This block closes the motor end of a ball screw slide and holds the screw's thrust bearings. Heights are from the base, depths inward from the body's end face.

- Body end: 82 wide, 38 high; M4 threads at ±35.5, heights 6 and 30; 4 mm dowels at ±35.5, height 21.5.
- Screw axis: height 32. Bearing pair 26 outside, depth 0 to 16. Retainer 39 across, four M3 on a 33 circle, heads reaching depth -6.6.
- Motor bracket: seats at -9, spigot 40 x 2, four M4 on a 70 circle.
- Two bumpers, 10 x 20, at ±8, height 53.5, faces at depth 31.
- Side covers: inner faces 52 apart, lips 41 apart, M3 at depth 4.6, height 45.
- Dust strip: height 60, M3 at ±16.5, depth 4.6.
- Ball returns pass beneath, top at 16.5.

Loads: 2.1 kN screw thrust, 3.3 kN on the bumpers with the motor cut off. Dusty workshop, 1,000 a year.

The screw, bearings and motor must share one axis, so the 26 mm bearing seat and the 40 mm bracket pilot are bored from the same side in one set-up. That suits milling from 6061-T6 plate.

The pilot is 8 mm deep. It swallows the retainer and its screw heads and still leaves 0.45 mm before the bracket's spigot. The boss runs 18 mm inward: 16 for the bearings and a 2 mm shoulder behind them. Its underside is at 17, which clears the ball returns by 0.5 mm and leaves 2 mm under the bearing seat. It is 40.6 wide, to fit between the covers' lips, with lugs out to the covers' inner faces for their screws.

The bumpers press into 9.6 mm bores 7 mm deep, so 13 mm stands free. One dowel hole is round and the other a slot 0.6 mm longer, so hole spacing cannot jam the block.

CAD program (CadQuery, mm):

```python
"""Drive block."""

import math
import cadquery as cq

PITCH = {2.5: 0.45, 3: 0.5, 4: 0.7, 5: 0.8, 6: 1}
TAP_DRILL = {2.5: 2.05, 3: 2.5, 4: 3.3, 5: 4.2, 6: 5}
CLEAR = {2.5: 2.9, 3: 3.4, 4: 4.5, 5: 5.5}
DOWEL_SLIP, DOWEL_SLOT = 4.02, 0.6  # the piece that slips over two dowels has one hole and one slot
LEAD_IN, BORE_LEAD_IN = 0.3, 0.5
AXIS_Z = 32
CARRIAGE_Y = 68
TRAVEL = (-2, 216)  # bumper to bumper: 200 of stroke and 9 of overtravel each way
BODY_W = 82
BODY_H = 38
END_X, END_SCREW_ZS, END_DOWEL_Z = 35.5, (6, 30), 21.5
END_GRIP = 4.6
END_CBORE = 7.5
HOUSING_W, SIDE_WALL = 57, 2.5
STRIP_Z = 60
SLOT_W = 41
SIDE_SCREW_Z = 45
CLAMP_X, CLAMP_Y = 16.5, 4.6
BLOCK_W, BLOCK_TOP, BLOCK_BOTTOM, BLOCK_R, EAR_R = 62, 63, 0.5, 3, 2
DRIVE_T = 9
BOSS_L, BOSS_W, BOSS_BOTTOM, LUG_H = 18, SLOT_W - 0.4, 17, 11  # the ball returns pass under it
LUG_X = HOUSING_W / 2 - SIDE_WALL
BLOCK_TAP = 8
BUMPER_L = 20
BUMPER_SEAT = 9.6
BUMPER_X = 8
BUMPER_Z = 53.5
FIXED_OD = 26
FIXED_W = 8
FIXED_SHOULDER = 21.5
PILOT_D = 40
PILOT_DEEP = 8
PILOT_FLOOR = DRIVE_T - PILOT_DEEP
RETAINER_PCD = 33
MOTOR_PCD = 70
SLIDER_L = 70
NECK_L = SLIDER_L


def sin(degrees):
    return math.sin(math.radians(degrees))


def cos(degrees):
    return math.cos(math.radians(degrees))


def tan(degrees):
    return math.tan(math.radians(degrees))


def four(a, b):
    return [(a, b), (-a, b), (-a, -b), (a, -b)]


SIDES = (1, -1)
END_SCREWS = [(s * END_X, z) for s in SIDES for z in END_SCREW_ZS]
END_DOWELS = [(s * END_X, END_DOWEL_Z) for s in SIDES]
MOTOR_HOLES = [(x, AXIS_Z + z) for x, z in four(MOTOR_PCD / 2 * cos(45), MOTOR_PCD / 2 * sin(45))]
RETAINER_HOLES = four(RETAINER_PCD / 2 * cos(45), RETAINER_PCD / 2 * sin(45))
NEAR_STOP_Y = CARRIAGE_Y + TRAVEL[0] - NECK_L / 2
BUMPER_DEEP = BOSS_L + BUMPER_L - NEAR_STOP_Y


def mirrored(half):
    """A whole outline from the corners (x, y, radius) of its right half."""
    return half + [(-x, y, r) for x, y, r in reversed(half)]


def prism(corners, y, length):
    """A prism through corners (x, z, radius), from y towards the motor."""
    body = cq.Workplane("XZ", origin=(0, y, 0)).polyline([c[:2] for c in corners]).close().extrude(length)
    for x, z, radius in corners:
        body = body.edges(cq.selectors.NearestToPointSelector((x, y - length / 2, z))).fillet(radius)
    return body


def facing(body, plane, origin):
    """The body with a workplane for holes in one of its faces."""
    return body.copyWorkplane(cq.Workplane(plane, origin=origin))


def tapped(places, d, depth):
    """Tapped holes at the points of a workplane."""
    r, drill_r, drill_depth = d / 2, TAP_DRILL[d] / 2, depth + 3 * PITCH[d]
    hole = (
        cq.Workplane("XZ")
        .polyline([
            (0, 0),
            (r, 0),
            (r, -depth),
            (drill_r, -depth),
            (drill_r, -drill_depth),
            (0, -drill_depth - drill_r / tan(59)),
        ])
        .close()
        .revolve(360, (0, 0), (0, 1))
        .val()
    )
    return places.cutEach(lambda loc: hole.moved(loc), True)


def block_outline(width, top):
    """An end block: an upright between two ears that close the body's flanges."""
    return mirrored([(BODY_W / 2, BLOCK_BOTTOM, 1), (BODY_W / 2, BODY_H, EAR_R), (width / 2, BODY_H, BLOCK_R), (width / 2, top, BLOCK_R)])


def boss_outline():
    """The boss that reaches into the housing: it carries the bearing, the side covers and the strip."""
    side, lug = BOSS_W / 2, LUG_X
    low, high = SIDE_SCREW_Z - LUG_H / 2, SIDE_SCREW_Z + LUG_H / 2
    return mirrored([(side, BOSS_BOTTOM, 3), (side, low, 4.2), (lug, low, 1), (lug, high, 1), (side, high, 4.2), (side, STRIP_Z, 0.5)])


def end_block_features(body, thickness):
    """The holes for the end screws, strip clamp, side covers and bumpers. The face on the body is y = 0, the boss points to +y."""
    body = (
        facing(body, "XZ", (0, -thickness, 0))
        .pushPoints(END_SCREWS)
        .cboreHole(CLEAR[4], END_CBORE, thickness - END_GRIP, thickness)
    )
    body = tapped(facing(body, "XY", (0, 0, STRIP_Z)).pushPoints([(s * CLAMP_X, CLAMP_Y) for s in SIDES]), 3, BLOCK_TAP)
    body = tapped(facing(body, "YZ", (LUG_X, 0, 0)).pushPoints([(CLAMP_Y, SIDE_SCREW_Z)]), 3, BLOCK_TAP)
    body = tapped(facing(body, "ZY", (-LUG_X, 0, 0)).pushPoints([(SIDE_SCREW_Z, CLAMP_Y)]), 3, BLOCK_TAP)
    return (
        facing(body, "ZX", (0, BOSS_L, 0))
        .pushPoints([(BUMPER_Z, s * BUMPER_X) for s in SIDES])
        .cskHole(BUMPER_SEAT, BUMPER_SEAT + 2 * BORE_LEAD_IN, 90, BUMPER_DEEP)
    )


block = prism(block_outline(BLOCK_W, BLOCK_TOP), 0, DRIVE_T).union(prism(boss_outline(), BOSS_L, BOSS_L))
block = end_block_features(block, DRIVE_T)

pilot_r, bearing_r, shoulder_r = PILOT_D / 2, FIXED_OD / 2, FIXED_SHOULDER / 2
bore = (
    cq.Workplane("XY", origin=(0, 0, AXIS_Z))
    .polyline([
        (0, -DRIVE_T),
        (pilot_r + LEAD_IN, -DRIVE_T),
        (pilot_r, -DRIVE_T + LEAD_IN),  # H7, for the bracket's spigot
        (pilot_r, -PILOT_FLOOR),
        (bearing_r + LEAD_IN, -PILOT_FLOOR),
        (bearing_r, -PILOT_FLOOR + LEAD_IN),  # H7, for two 7000 bearings
        (bearing_r, 2 * FIXED_W),
        (shoulder_r, 2 * FIXED_W),
        (shoulder_r, BOSS_L),
        (0, BOSS_L),
    ])
    .close()
    .revolve(360, (0, 0), (0, 1))
)
block = block.cut(bore)

block = tapped(facing(block, "XZ", (0, -PILOT_FLOOR, AXIS_Z)).pushPoints(RETAINER_HOLES), 3, BLOCK_TAP)
block = facing(block, "XZ", (0, -DRIVE_T, 0)).pushPoints(MOTOR_HOLES).hole(4, DRIVE_T)  # M4, for the bracket
block = (
    facing(block, "ZX", (0, 0, 0))
    .pushPoints([(z, x) for x, z in END_DOWELS])
    .cskHole(DOWEL_SLIP, DOWEL_SLIP + 2 * LEAD_IN, 90, DRIVE_T)
)
block = (
    facing(block, "XZ", (0, 0, 0))
    .pushPoints([END_DOWELS[1]])
    .slot2D(DOWEL_SLOT + DOWEL_SLIP, DOWEL_SLIP)
    .cutBlind(DRIVE_T)
)

result = block
```
